- If the upper limit switch of a lift fails, this piece takes the blow: 7 kN upward through a rubber buffer.
- Datum: the buffer's mounting face (height 0) and the front plane of two steel pads.
- Buffer: 50 mm diameter, M10 stud 28 mm long, axis 40 mm ahead of the pads, on the centreline.
- Pads: 28 to 60 mm each side of centre, up to 50 mm high, each with an M10 thread 12 mm deep, 44 mm off centre and 14 mm up.
- A 30 mm wide belt runs upward through the middle, 0 to 6 mm ahead of the pads.
- An idler, 120 mm in diameter and 40 mm wide, turns 69 mm up and 52 mm behind the pads' plane.
- A sheet cover lies 76 mm ahead of the pads.
- 600 a year. It should never be needed, and must survive when it is.

The buffer pushes 40 mm ahead of the pads, so the block tries to tip about its top edge. 7,000 x 40 / 36 = 7.8 kN, or 3.9 kN on each M10 screw. The screws' low place and the full 50 mm height give that 36 mm lever.

The block is 120 x 70 x 50 mm, sawn from aluminium bar and machined. The height also holds 31 mm of thread for the stud. Bending across the screws is under 10 MPa, so aluminium is strong enough, and it cuts quickly.

A notch 44 mm wide and 16 mm deep at the back lets the belt through with 7 mm at each side. It also clears the idler, whose rim dips about 5 mm into it, by 2 mm at each side.

The screw heads sink 10 mm into 17.5 mm bores and end flush with the front, 6 mm behind the cover.

The model, in CadQuery:

```python
"""End stop, drawn upside down: the brief's up is -z here. y = 0 is the pads' front plane, and ahead is -y."""

import cadquery as cq

SIDES = (-1, 1)
PITCH = {3: 0.5, 4: 0.7, 5: 0.8, 6: 1, 8: 1.25, 10: 1.5, 12: 1.75, 14: 2}
CLEAR = {3: 3.4, 4: 4.5, 5: 5.5, 6: 6.6, 8: 9, 10: 11}
PAD_X = 44
BUFFER_OUT = 40
BUFFER_STUD = 28
STOP_W, STOP_L, STOP_H, STOP_HOLE, STOP_SEAT, STOP_NOTCH = 120, 70, 50, 14, 60, (44, 16)  # it bears the buffer's 7 kN


def tap(body, size, plane, points, depth):
    """A blind thread, with the tap drill three pitches deeper."""
    tap_drill = round(size - PITCH[size] + 0.01, 1)
    return (
        body.copyWorkplane(plane)
        .pushPoints(points)
        .hole(size, depth)
        .copyWorkplane(plane)
        .pushPoints(points)
        .hole(tap_drill, depth + 3 * PITCH[size])
    )


STOP_BORE = 17.5

# z = 0 is the buffer's mounting face
stop = (
    cq.Workplane("XY")
    .moveTo(0, -STOP_L / 2)
    .rect(STOP_W, STOP_L)
    .extrude(-STOP_H)
    .moveTo(0, -STOP_NOTCH[1] / 2)
    .rect(*STOP_NOTCH)
    .cutThruAll()  # the belt passes here
)
stop = (
    stop.copyWorkplane(cq.Workplane("XZ", origin=(0, -STOP_L, 0)))
    .pushPoints([(s * PAD_X, -STOP_HOLE) for s in SIDES])
    .cboreHole(CLEAR[10], STOP_BORE, STOP_L - STOP_SEAT)
)
stop = tap(stop, 10, cq.Workplane("XY"), [(0, -BUFFER_OUT)], BUFFER_STUD + 3)

result = stop
```
